This plate closes the switchgear bay of a machine base. Y runs back from its front edge, z up from its lower edge; neighbours fix it at 1068 × 670.

- A chassis 560 × 520, fully wired, goes in from this side at y 259 to 819, z 90 to 610.
- The hatch over it has a seal 25 wide, whose outer edge runs from y 229 to 959 and z 55 to 645. Its M6 screws sit at y 242 and 946, z 110, 350 and 590.
- Levelling feet stand behind y 59 and 1009. A spanner must reach them around z 50 to 85. Each cover has M6 screws at z 37 and 143.
- A console arm takes four M10 screws at y 109 and 189, z 445 and 615, with cables through the middle. It loads them with 1 kN, 300 out.
- The main switch, 68 in diameter, sits at y 1014, z 605, with M4 screws on a 68 square.

Each end carries 8.6 kN. Forty a year.

Everything here is a hole in a flat plate, so one laser-cut sheet of 16 mm S235 does it, welded into the base. The holes for the threads, 5 and 3.3 in diameter, are too small for the laser in 16 mm, so they are drilled and then tapped.

The main opening is 680 × 540, from y 254 and z 80. That is the inside of the hatch's seal, and the chassis passes with 5 to spare in front and 10 above and below.

Each foot gets its own port, 70 × 80, centred at z 90. Enlarging the main opening to reach the feet would take away the end fields that carry the table.

The arm's moment is 1 kN × 300 = 300 N m. Over the 170 between its screw rows that pulls 1.8 kN on two M10 screws, which 16 mm of plate takes without a stiffener. The arm's holes are plain, 11 in diameter, so its screws go in from inside the bay. A hole of 70 between them passes the cables, and another of 70 takes the main switch. The hatch, cover and switch screws have their threads in the plate.

CAD program (CadQuery, mm):

```python
"""Base right side, seen from outside: x runs backward from 234 behind the plate's front edge, y up from its lower edge, and z = 0 is the outer face."""

import cadquery as cq


def grid(us, vs):
    return [(u, v) for u in us for v in vs]


def both(size, about=0):
    return (about - size, about + size)


CLEAR = {4: 4.5, 5: 5.5, 6: 6.6, 8: 9, 10: 11, 12: 13.5, 16: 17.5, 20: 22}
BASE_FRONT = -250
BASE_BACK = 850
BASE_H = 700
BASE_PLATE = 16
TOP_PLATE = 30
SKIRT_H = BASE_H - TOP_PLATE
RIGHT_OPENING = (20, 700, 80, 620)
PADS = grid(both(760), (-175, 775))
FOOT_PORT = (70, 80)
FOOT_PORTS = [(y, 90) for x, y in PADS if x > 0]
FOOT_COVER_SCREWS = grid([0], both(53))
HATCH_SCREWS = grid((RIGHT_OPENING[0] - 12, RIGHT_OPENING[1] + 12), (110, 350, 590))
ISOLATOR_AT = (780, 605)
ISOLATOR_SCREWS = grid(both(34), both(34))
ARM_SCREWS = grid((-125, -45), (445, 615))
ARM_PORT = (-85, 530)


def shifted(points, by):
    return [(u + by[0], v + by[1]) for u, v in points]


def middle(span):
    return (span[0] + span[1]) / 2


def slab(xs, ys, radius=0):
    """A rectangle between two x and two y, with round corners, as thick as the plate and with its top at z = 0."""
    body = (
        cq.Workplane("XY")
        .moveTo(middle(xs), middle(ys))
        .rect(xs[1] - xs[0], ys[1] - ys[0])
        .extrude(-BASE_PLATE)
    )
    return body.edges("|Z").fillet(radius) if radius else body


INSIDE_Y = (BASE_FRONT + BASE_PLATE, BASE_BACK - BASE_PLATE)

plate = slab(INSIDE_Y, (0, SKIRT_H)).cut(slab(RIGHT_OPENING[:2], RIGHT_OPENING[2:], radius=8))
for port in FOOT_PORTS:
    plate = plate.cut(slab(*[both(size / 2, at) for size, at in zip(FOOT_PORT, port)], radius=8))

cover_screws = [point for port in FOOT_PORTS for point in shifted(FOOT_COVER_SCREWS, port)]

result = (
    cq.Workplane("XY")
    .add(plate.val())
    .pushPoints(HATCH_SCREWS + cover_screws)
    .hole(6)
    .pushPoints(ARM_SCREWS)
    .hole(CLEAR[10])
    .pushPoints([ARM_PORT, ISOLATOR_AT])
    .hole(70)
    .pushPoints(shifted(ISOLATOR_SCREWS, ISOLATOR_AT))
    .hole(4)
)
```
